We need the long member between shoulder and elbow of a palletizing arm, 300 a year. At each end it meets a flange, and the two flange faces are 546 mm apart. Each flange has a spigot, 103.35 mm in diameter, 40 mm long and with a 5 mm wall, that enters the member.

The shoulder can bend it with 841 N m at its peak, in starts and stops all day. It must be light, since the shoulder also carries its weight, and it must not work loose. Power cores and an 8 mm air hose run through the middle and mustn't meet sharp edges. The outside is wiped down daily.

Bending in changing directions and a free middle both point to a round tube. I take 6061, 110 mm outside with a 4 mm wall. It weighs about 2 kg.

Stock tube isn't round enough for a glued joint, so each end is bored to 103.5 mm, 42 mm deep. That leaves an even glue line of 0.075 mm and 2 mm of room beyond the spigot. Four M4 countersunk screws at each end, 20 mm from the face, hold the flange true while the glue sets and back it up later. They stand at 45 degrees to the arm's plane, away from the most stressed fibres.

The bored end is the weakest section: 3.25 mm of wall less four countersinks, with a modulus of about 26,000 mm³. At 841 N m that is 32 MPa, low enough for years of reversals. Facing and boring come first, then the holes in a jig, then powder coat. Flanged plugs in both ends keep the bores and end faces bare: a coat is 0.06 to 0.1 mm thick, which would fill the glue line and leave the glue holding on paint.

The part in CadQuery (millimetres):

```python
"""Upper arm tube."""

import math
import cadquery as cq

CLEARANCE = {2.5: 2.9, 3: 3.4, 4: 4.5, 5: 5.5, 6: 6.6, 8: 9, 12: 13.5}
LEAD_IN = 0.5
UPPER_ARM = 770
UPPER_D = 110
LINK_WALL = 4
SPIGOT = 40
TUBE_CUT = 1.5
SHOULDER_FLANGE = (170, 18)
ELBOW_FLANGE = (146, 16)
LARGE_PORT = 104
MEDIUM_PORT = 86
UPPER_TUBE = UPPER_ARM - LARGE_PORT - MEDIUM_PORT - SHOULDER_FLANGE[1] - ELBOW_FLANGE[1]


def polar(r, angle, z=0):
    return cq.Vector(r * math.cos(math.radians(angle)), r * math.sin(math.radians(angle)), z)


def tube_socket(d):
    return d - 2 * LINK_WALL + TUBE_CUT


def link_tube_section(d, length):
    """Radius and height, to be revolved about z."""
    socket_r = tube_socket(d) / 2
    bore_r = d / 2 - LINK_WALL
    low, high = SPIGOT + 2, length - SPIGOT - 2
    return [
        (d / 2, 0),
        (d / 2, length),
        (socket_r + LEAD_IN, length),
        (socket_r, length - LEAD_IN),
        (socket_r, high),
        (bore_r + LEAD_IN, high),
        (bore_r, high - LEAD_IN),
        (bore_r, low + LEAD_IN),
        (bore_r + LEAD_IN, low),
        (socket_r, low),
        (socket_r, LEAD_IN),
        (socket_r + LEAD_IN, 0),
    ]


def cross_holes(d):
    """Where the four screws pass through a tube into its spigot."""
    return [cq.Plane(origin=polar(d / 2, a), xDir=(0, 0, 1), normal=polar(1, a)) for a in range(45, 360, 90)]


def make_link_tube(d, length):
    tube = cq.Workplane("XZ").polyline(link_tube_section(d, length)).close().revolve(360, (0, 0, 0), (0, 1, 0))
    for plane in cross_holes(d):
        tube = (
            tube.copyWorkplane(cq.Workplane(plane))
            .pushPoints([(SPIGOT / 2, 0), (length - SPIGOT / 2, 0)])
            .cskHole(CLEARANCE[4], 9.4, 90, depth=LINK_WALL + 0.5)
        )
    return tube


result = make_link_tube(UPPER_D, UPPER_TUBE)
```
